The upper cover of a robot's hand. Datum: wrist axis, x toward the tool, z = 0 at the seam with the lower cover.

The seam's outline is 49 wide at x = 30, 62 at 70, 65 from 96 to 116 and 63 at 136. Four 2.2 mm tapping screws come up through the frame at (58, ±9.5) and (98, ±22); the frame's top is at z = 0, but its neck, 26 wide from x = 38 to 46, rises to 16.5.

Inside are a board, 32 x 46 at x = 79, its top 7.6 mm up with plugs above and its corner at (63, -23) cut off by 7 mm each way, and a magnet 16 across at x = 111, reaching 13 up. Two steel prongs, 9 wide and 10 high, leave forward at y = ±24. A tool about 36 across hangs at x = 146.

The wrist's dome, 37 mm in radius and 38 high, turns behind. The forearm, 54 across, folds to 43° from the hand's axis on the -y side and to 70° on the other. Nothing may touch.

Wiped with ethanol; knocks only. 400 a year.

The hand moves at the end of a long arm, so the cover is light: a PC-ABS V0 shell with 2 mm walls, moulded and parted at the seam.

The roof slopes down toward the nose, as the board needs height and the prongs do not. The nose ends at x = 133 at the seam, with a round scoop of 21 mm radius about the tool's axis. Two gaps, 10.4 wide and 10.2 high, let the prongs out. Along the seam a band, 10 high, stands 0.5 mm proud. At the nose so low a band would leave less than 0.2 mm of shell at each gap's upper outer corner, too thin to mould or to take a knock. From x = 120 to the nose the band is therefore 12 high and 1 mm proud, which leaves over 1 mm. The side wall is 3 mm thick there, and may sink a little as it cools.

The back is cut away where dome and forearm sweep, with 5 mm round the dome. The deeper fold on the -y side would open the shell's inside, so a wall 1.2 mm thick at its edge closes it, tied to a screw boss by a short web.

Four bosses, 4.4 mm across with 1.75 mm pilots, stand on the frame, so the screws clamp plastic to metal. Walls and bosses have draft for release, and the inside corners between roof, nose and scoop are rounded. The roots of bosses, closing wall and web are drawn sharp, and need a radius of 0.5 mm in the mould.

The part in CadQuery (millimetres):

```python
"""Hand top."""

import math
import cadquery as cq

TOOL_X = 146
WRIST_SWING = 110
WRIST_FOLD = 137  # the wrist bends further to one side: there the forearm comes to 180 - 137 = 43 degrees from the hand's axis
PILOT = 1.75  # for tapping screws
THIN_WALL = 2
DRAFT = 1
SEAM_POCKET = (4, 1.4, 0.6)  # half shells are gated on the inner part of their rims; the other half has a pocket there, behind a lip: length, width and depth
POD_R = 36
POD_H = 35
POD_FULL = 3.3
HAND = [(16, 22, 33.5, 2.6), (30, 24.5, 33.5, 2.6), (46, 28, 33, 2.7), (70, 31, 31.5, 2.8), (96, 32.5, 27.5, 2.8), (116, 32.5, 22, 2.8), (128, 32, 16.5, 2.8), (136, 31.5, 12, 2.8)]
HAND_SEAM, HAND_NOSE, HAND_GAP, SCOOP_R = -3, 133, 5, 21
PRONG_Y = 24
PRONG_W = 9
PRONG_H = 10
HAND_BAND = 0.5  # a band as high as the prongs stands proud along the upper shell
NOSE_BAND = (120, 12, 1)  # toward the nose it is higher and prouder, to leave enough outside the prongs' gaps: start, height and how far it stands proud
FOLD_ROOM, BULKHEAD = (28.5, 30.5), (47, 1.2)  # half width and height of the room for the folded forearm; start and thickness at the edge of the wall beside it
HAND_GATE_X = 90
WEB = (3.8, 3.5)  # joins that wall to a screw's boss
HAND_SCREWS = [(x, y) for x, half in ((58, 9.5), (98, 22)) for y in (-half, half)]
SLOPE = math.tan(math.radians(DRAFT))


def rod(point, d, length, taper):
    """A round bar up from a point; it narrows by the taper, in degrees a side."""
    end = d / 2 - length * math.tan(math.radians(taper))
    return cq.Solid.makeCone(d / 2, end, length, cq.Vector(*point), cq.Vector(0, 0, 1))


def block(x0, x1, y0, y1, low, high, taper):
    """A block drawn up from low to high; it narrows toward high by the taper."""
    # one that widens is drawn down from its wide end
    grow = max(0, -(high - low) * math.tan(math.radians(taper)))
    start, end = (low, high) if taper > 0 else (high, low)
    return (
        cq.Workplane("XY", origin=((x0 + x1) / 2, (y0 + y1) / 2, start))
        .rect(x1 - x0 + 2 * grow, y1 - y0 + 2 * grow)
        .extrude(end - start, taper=abs(taper))
    )


def between(table, x):
    """Reads a table of (x, value, ...) on a smooth curve that never overshoots."""
    k = min(max(sum(row[0] <= x for row in table) - 1, 0), len(table) - 2)
    h, values = table[k + 1][0] - table[k][0], []
    t = (x - table[k][0]) / h
    for column in range(1, len(table[0])):
        rates = [(b[column] - a[column]) / (b[0] - a[0]) for a, b in zip(table, table[1:])]
        slopes = [rates[0], *(2 * p * q / (p + q) if p * q > 0 else 0 for p, q in zip(rates, rates[1:])), rates[-1]]
        values.append(
            (1 + 2 * t) * (1 - t) ** 2 * table[k][column]
            + t * t * (3 - 2 * t) * table[k + 1][column]
            + h * t * (1 - t) * ((1 - t) * slopes[k] - t * slopes[k + 1])
        )
    return values


def arch(x, half, high, full):
    """A half section across x, standing on z = 0, with draft at its feet. Fullness 2 is an ellipse."""
    lean = min(1.5 * SLOPE * high, 0.5 * half)
    fine = []
    for k in range(401):
        t = k * math.pi / 400
        rise = abs(math.sin(t)) ** (2 / full) if 0 < k < 400 else 0
        across = math.copysign(abs(math.cos(t)) ** (2 / full), math.cos(t))
        fine.append(cq.Vector(x, (half - lean * rise) * across, high * rise))
    run = [0]
    for a, b in zip(fine, fine[1:]):
        run.append(run[-1] + (b - a).Length)
    points = [fine[0]]
    for k in range(1, 12):
        s = run[-1] * k / 12
        i = sum(r <= s for r in run) - 1
        points.append(fine[i] + (fine[i + 1] - fine[i]) * ((s - run[i]) / (run[i + 1] - run[i])))
    points.append(fine[-1])
    ways = [cq.Vector(0, -lean, way * high).normalized() * (run[-1] / 12) for way in (1, -1)]
    curve = cq.Edge.makeSpline(points, tangents=ways, parameters=list(range(13)), scale=False)
    return cq.Wire.assembleEdges([curve, cq.Edge.makeLine(fine[-1], fine[0])])


def seam_pocket():
    """Room for what is left of the other half's gate, in the rim's inner edge."""
    long, wide, deep = SEAM_POCKET
    edge = THIN_WALL - between(HAND, HAND_GATE_X)[0]
    return (
        cq.Workplane("XY", origin=(HAND_GATE_X, edge + (1 - wide) / 2, 0))
        .placeSketch(cq.Sketch().rect(long, wide + 1).vertices().fillet(0.5))
        .extrude(deep, taper=5 * DRAFT)
    )


def folded_forearm(body):
    """Turns a body to where the forearm lies at the end of the wrist's fold."""
    return body.rotate((0, 0, 0), (0, 0, 1), WRIST_FOLD - 180)


def pod_room():
    """What the wrist's pod sweeps, and its neck at both ends of the range."""
    radius, height, (half, high) = POD_R + 0.6 + HAND_GAP, POD_H + HAND_GAP, FOLD_ROOM
    points = [
        (radius * math.cos(t) ** (2 / POD_FULL), height * math.sin(t) ** (2 / POD_FULL))
        for t in (math.radians(a) for a in (0, 3, 10, 22, 36, 50, 64, 76))
    ]
    pod = (
        cq.Workplane("XZ")
        .spline(points)
        .lineTo(0, height + 1)
        .lineTo(0, -8)
        .lineTo(radius + 0.3, -8)
        .close()
        .revolve(360, (0, 0, 0), (0, 1, 0))
        .rotate((0, 0, 0), (0, 0, 1), 180)
    )
    neck = block(24, 80, -HAND_GAP - 27, HAND_GAP + 27, -8, height - 4, 12).rotate((0, 0, 0), (0, 0, 1), 180 - WRIST_SWING)
    folded = (
        cq.Workplane("YZ", origin=(10, 0, 0))
        .polyline([(-half, -8), (half, -8), (half - 0.7, high), (0.7 - half, high)])
        .close()
        .extrude(100)
        .edges("|X and >Z")
        .fillet(half - 2)
    )
    return pod.union(neck).union(folded_forearm(folded)).translate((0, 0, -HAND_SEAM))


def hand_nose(inset):
    """What lies before the hand's leaning nose."""
    x = HAND_NOSE - inset
    return (
        cq.Workplane("XZ")
        .polyline([(x, -1), (175, -1), (175, 45), (x - 46 * math.tan(math.radians(12)), 45)])
        .close()
        .extrude(50, both=True)
    )


def hand_skin(inset):
    """The hand's upper half, standing on z = 0 with its seam."""
    first, last, sections = HAND[0][0], HAND[-1][0], []
    for k in range(13):
        x = first + (last - first) * k / 12
        half, top, full = between(HAND, x)
        sections.append(arch(x, half - inset, top - HAND_SEAM - inset, full))
    return (
        cq.Workplane(obj=cq.Solid.makeLoft(sections))
        .cut(hand_nose(inset))
        .cut(cq.Workplane(obj=rod((TOOL_X, 0, -1), 2 * (SCOOP_R + inset), 45, -12)))
    )


def hand_room():
    """The room inside that half, with round corners between its walls."""
    return (
        hand_skin(THIN_WALL)
        .edges(cq.selectors.BoxSelector((HAND[1][0], -60, 1), (150, 60, 60)))
        .fillet(THIN_WALL / 2)
    )


def hand_shell(boss_d):
    shell = hand_skin(0)
    flanks = ((-50, -PRONG_Y), (PRONG_Y, 50))
    band_skin = hand_skin(-HAND_BAND)
    for flank in flanks:
        shell = shell.union(block(0, HAND_NOSE - 6, *flank, 0, PRONG_H, DRAFT).intersect(band_skin))
    start, high, proud = NOSE_BAND  # it ends flush with the nose
    band_skin = hand_skin(-proud)
    for flank in flanks:
        band = block(start, HAND_NOSE, *flank, 0, high, DRAFT).cut(hand_nose(0))
        shell = shell.union(band.intersect(band_skin))
    shell = shell.cut(hand_room())

    middle = hand_skin(THIN_WALL / 2)
    for x, y in HAND_SCREWS:
        boss = cq.Workplane(obj=rod((x, y, 0), boss_d, 40, -0.6))
        shell = shell.union(boss.intersect(middle))
    (start, thick), face = BULKHEAD, FOLD_ROOM[0] + 0.5  # it shuts the hollow in which the forearm folds
    for end, depth in ((100, thick), (start + WEB[0], WEB[1])):
        wall = block(start, end, face, face + depth, 0, 40, -0.6)
        shell = shell.union(folded_forearm(wall).intersect(middle))
    return shell.cut(pod_room()).cut(seam_pocket())


def make_hand_top():
    shell = hand_shell(4.4)
    for y in (-PRONG_Y, PRONG_Y):
        gap = block(HAND_NOSE - 22, 170, y - PRONG_W / 2 - 0.7, y + PRONG_W / 2 + 0.7, -1, PRONG_H + 0.2, DRAFT)
        shell = shell.cut(gap)
    return shell.cut(cq.Workplane("XY").pushPoints(HAND_SCREWS).circle(PILOT / 2).extrude(8))


result = make_hand_top()
```
